- A small gearmotor sits inside a drone's camera housing. This part holds the motor's output shaft still against the body, so that the housing turns instead. Any play shows as a shaking picture.
- Positions are from the tilt axis, and along it from the centreline.
- Shaft: 1.5 mm across, with two flats 1.0 apart, ending at 15.2.
- The turning housing ends at 12.0. The slot in the body round the shaft runs from 12.1 to 16.6 and is 6.0 wide.
- Below the axis the body has a pocket 1.91 mm wide fore and aft and 2.81 long along the axis, centred 13.75 out. Its mouth is 2.6 down and flares for 0.3. At 6.2 down a step 0.055 wide all round narrows it, and it goes on to a floor 10.75 down.
- Torque: 5 mN m running, 8 mN m against the end stops, both ways.
- 100,000 a year, pushed together by hand tools.

Play is the enemy here, so both joints are press fits. I choose moulded acetal because it is springy and takes up little water, so its fits stay put.

The hub is 4.0 mm across and runs from 12.3 to 15.2 mm, clear of the turning housing by 0.3 mm and level with the shaft's end. Its bore copies the shaft and its flats, 0.06 mm tight. A cone at the inner end leads the shaft in.

A tail 2.0 mm wide drops from the hub to 6.0 mm below the axis. In its pocket it is 0.09 mm tight both ways, and it stops 0.2 mm short of the step so that the step cannot lift the shaft. The last 0.8 mm tapers to 1.4 mm wide to find the mouth. With the reaction about 4 mm below the axis, 8 mN m puts only 2 N on the tail.

The model, in CadQuery:

```python
"""Tilt lever. Pressed onto the flats of the gearmotor's shaft and into the bottom shell's pocket, it holds the shaft without play."""

import cadquery as cq

SIDES = (1, -1)
PEG_END = 12.0
TILT_SHAFT = 1.5
TILT_FLATS = 1.0
KEY_END = 15.4
LEVER_FROM, LEVER_TO, LEVER_HUB, LEVER_HALF, LEVER_LENGTH = PEG_END + 0.3, KEY_END - 0.2, 4.0, 1.0, 6.0
LEVER_TIGHT = 0.06

bore, flats = TILT_SHAFT - LEVER_TIGHT, TILT_FLATS - LEVER_TIGHT
thickness = LEVER_TO - LEVER_FROM
tail = [(LEVER_HALF, 0), (LEVER_HALF, 0.8 - LEVER_LENGTH), (LEVER_HALF - 0.3, -LEVER_LENGTH)]

start = cq.Workplane("YZ", origin=(LEVER_FROM, 0, 0))
shaft = (
    start.circle(bore / 2).extrude(thickness)
    .intersect(start.rect(flats, 2 * bore).extrude(thickness))
)
lead_in = (
    cq.Workplane("XY")
    .polyline([
        (LEVER_FROM, 0),
        (LEVER_FROM, (bore + 0.3) / 2),
        (LEVER_FROM + 0.4, (flats - 0.1) / 2),
        (LEVER_FROM + 0.4, 0),
    ])
    .close()
    .revolve(360, (0, 0), (1, 0))
)
lever = (
    start.circle(LEVER_HUB / 2).extrude(thickness)
    .union(
        start.polyline([(side * y, z) for side in SIDES for y, z in tail[::side]])
        .close()
        .extrude(thickness)
    )
    .cut(shaft)
    .cut(lead_in)
)

result = lever
```
